The rear end of a 42 mm stepper motor, which also carries the motor's driver board.
- Datum: the stator's rear face, sizes counted backwards. Stator 42 mm square, bore 22 mm, rotor air gap 0.08 mm.
- Bearing 8 x 19 x 6 mm, from 0 to 6 mm. Behind it, a ring threaded M20 x 0.5 from 7 to 9.5 mm is screwed in from the rear. It sets the end play and takes 170 N of rearward thrust.
- Windings stand 3.3 mm out, between radii of 12.4 and 17.4 mm; four 0.7 mm leads turn there and leave to the rear near x = −4.5, y = 14.7.
- M3 screws on a 31 mm square: two, at (15.5, 15.5) and (−15.5, −15.5), pass through to a cover, two clamp the motor, with heads 5.5 x 3 mm that must not stand proud.
- Board: near face at 12.7 mm, M2 screws at (±14.6, ±8). The board's supports also centre the cover, whose room has corners of 3.2 mm radius about the same four points.
- Quantity: 1,000 a year.

Bearing seat, thread and stator spigot must share one axis, so they belong in one piece. It is milled from 6061, then threaded on a lathe, where a fine M20 x 0.5 runs true to the bearing bore.

The cap is 9.5 mm thick: 6 mm for the bearing and 3.5 mm for the ring behind it. There is no lip behind the bearing; the ring does that work and can be adjusted from outside. A 21.96 mm spigot enters the stator by 1 mm.

The room round the bearing is 6 mm deep. The windings need only 3.3 mm of it, and the rest lets the leads make a slack turn before they leave through a slot of 12 x 5.4 mm.

Four posts, 6.2 mm across and 3.2 mm high, are milled on the rear face and tapped M2, which saves loose spacers under the board. The clamping screws' heads sit in pockets 3.2 mm deep, so the cover closes flat.

The model, in OpenSCAD:

```openscad
// Rear cap.

$fn = 96;
eps = 0.01;

LEAD_IN = 0.3;
EDGE_BREAK = 0.2;
DRILL_POINT = 140;
FRAME = 42;
FRAME_CORNER = 4;
BOLT_PITCH = 31;
BOLT_HOLE = 3.4;
PILOT_PLAY = 0.04;
REAR_CAP_H = 9.5;
COVER_BOLTS = [for (s = [-1, 1]) [s * BOLT_PITCH / 2, s * BOLT_PITCH / 2]];
TIE_BOLTS = [for (p = COVER_BOLTS) [-p[0], p[1]]];
STATOR_BORE = 22;
COIL_ROOM_D = 37;
REAR_ROOM_H = 6;
SPIGOT_H = 1;
BEARING_D = 19;
TIE_SEAT_D = 6;
TIE_SEAT_H = 3.2;
LEAD_WINDOW = [12, 5.4];
LEAD_WINDOW_Y = 14.5;
RING_TAP_D = 20;
RING_TAP_DEPTH = 3.3;
RING_TAP_CORE = 19.5;
RING_TAP_CORE_DEPTH = 4.4;
CAVITY_W = 35.6;
CAVITY_ARM = 22.4;
CAVITY_R = 3.2;
POST_D = 6.2;
POST_H = 3.2;
POST_TAP_D = 2;
POST_TAP_DEPTH = 4.1;
POST_TAP_CORE = 1.6;
POST_TAP_CORE_DEPTH = 4.9;
POSTS = [for (sx = [-1, 1], sy = [-1, 1])
    [sx * (CAVITY_W / 2 - CAVITY_R), sy * (CAVITY_ARM / 2 - CAVITY_R)]];

module octagon(width, depth, corner) {
    hull() {
        square([width, depth - 2 * corner], center = true);
        square([width - 2 * corner, depth], center = true);
    }
}

// What a tapped or reamed hole takes away below z = 0: chamfer, finished length, drilled length and point.
module blind_hole(d, depth, core_d, core_depth, mouth = EDGE_BREAK) {
    r = d / 2;
    core = core_d / 2;
    point = core / tan(DRILL_POINT / 2);
    rotate_extrude()
        polygon([
            [0, eps], [r + mouth + eps, eps], [r, -mouth], [r, -depth], [core, -depth],
            [core, -core_depth], [0, -core_depth - point]
        ]);
}

// The outer block, with its top and bottom edges broken.
module frame(height, corner, edge) {
    hull() {
        translate([0, 0, -height + edge])
            linear_extrude(height - 2 * edge)
                octagon(FRAME, FRAME, corner);
        translate([0, 0, -height])
            linear_extrude(height)
                offset(delta = -edge)
                    octagon(FRAME, FRAME, corner);
    }
}

// The spigot rises from the floor of the coil room into the stator's bore.
module spigot(room) {
    r = (STATOR_BORE - PILOT_PLAY) / 2;
    rotate_extrude()
        polygon([
            [0, -room - eps], [r, -room - eps], [r, SPIGOT_H - LEAD_IN],
            [r - LEAD_IN, SPIGOT_H], [0, SPIGOT_H]
        ]);
}

// Bearing seat from above, thread for the bearing nut from below.
module bore() {
    seat = BEARING_D / 2;
    ring = RING_TAP_D / 2;
    core = RING_TAP_CORE / 2;
    rotate_extrude()
        polygon([
            [0, -REAR_CAP_H - eps],
            [ring + EDGE_BREAK + eps, -REAR_CAP_H - eps],
            [ring, -REAR_CAP_H + EDGE_BREAK],
            [ring, -REAR_CAP_H + RING_TAP_DEPTH],
            [core, -REAR_CAP_H + RING_TAP_DEPTH],
            [core, -REAR_CAP_H + RING_TAP_CORE_DEPTH],
            [seat, -REAR_CAP_H + RING_TAP_CORE_DEPTH],
            [seat, SPIGOT_H - LEAD_IN],
            [seat + LEAD_IN + eps, SPIGOT_H + eps],
            [0, SPIGOT_H + eps]
        ]);
}

// A post that hangs below z = 0.
module post() {
    translate([0, 0, -POST_H])
        hull() {
            cylinder(d = POST_D - 2 * LEAD_IN, h = POST_H + eps);
            translate([0, 0, LEAD_IN])
                cylinder(d = POST_D, h = POST_H - LEAD_IN + eps);
        }
}

difference() {
    union() {
        difference() {
            frame(REAR_CAP_H, FRAME_CORNER, EDGE_BREAK);
            translate([0, 0, -REAR_ROOM_H])
                cylinder(d = COIL_ROOM_D, h = REAR_ROOM_H + eps);
        }
        spigot(REAR_ROOM_H);
        for (p = POSTS)
            translate([p[0], p[1], -REAR_CAP_H])
                post();
    }

    bore();

    for (p = concat(COVER_BOLTS, TIE_BOLTS))
        translate([p[0], p[1], -REAR_CAP_H - eps])
            cylinder(d = BOLT_HOLE, h = REAR_CAP_H + 2 * eps);

    for (p = POSTS)
        translate([p[0], p[1], -REAR_CAP_H - POST_H])
            rotate([180, 0, 0])
                blind_hole(POST_TAP_D, POST_TAP_DEPTH, POST_TAP_CORE, POST_TAP_CORE_DEPTH);

    for (p = TIE_BOLTS)
        translate([p[0], p[1], -REAR_CAP_H - eps])
            cylinder(d = TIE_SEAT_D, h = TIE_SEAT_H + eps);

    // way for the motor's leads
    translate([0, LEAD_WINDOW_Y, -REAR_CAP_H - eps])
        linear_extrude(REAR_CAP_H + 2 * eps)
            hull()
                for (s = [-1, 1])
                    translate([s * (LEAD_WINDOW[0] - LEAD_WINDOW[1]) / 2, 0])
                        circle(d = LEAD_WINDOW[1]);
}
```
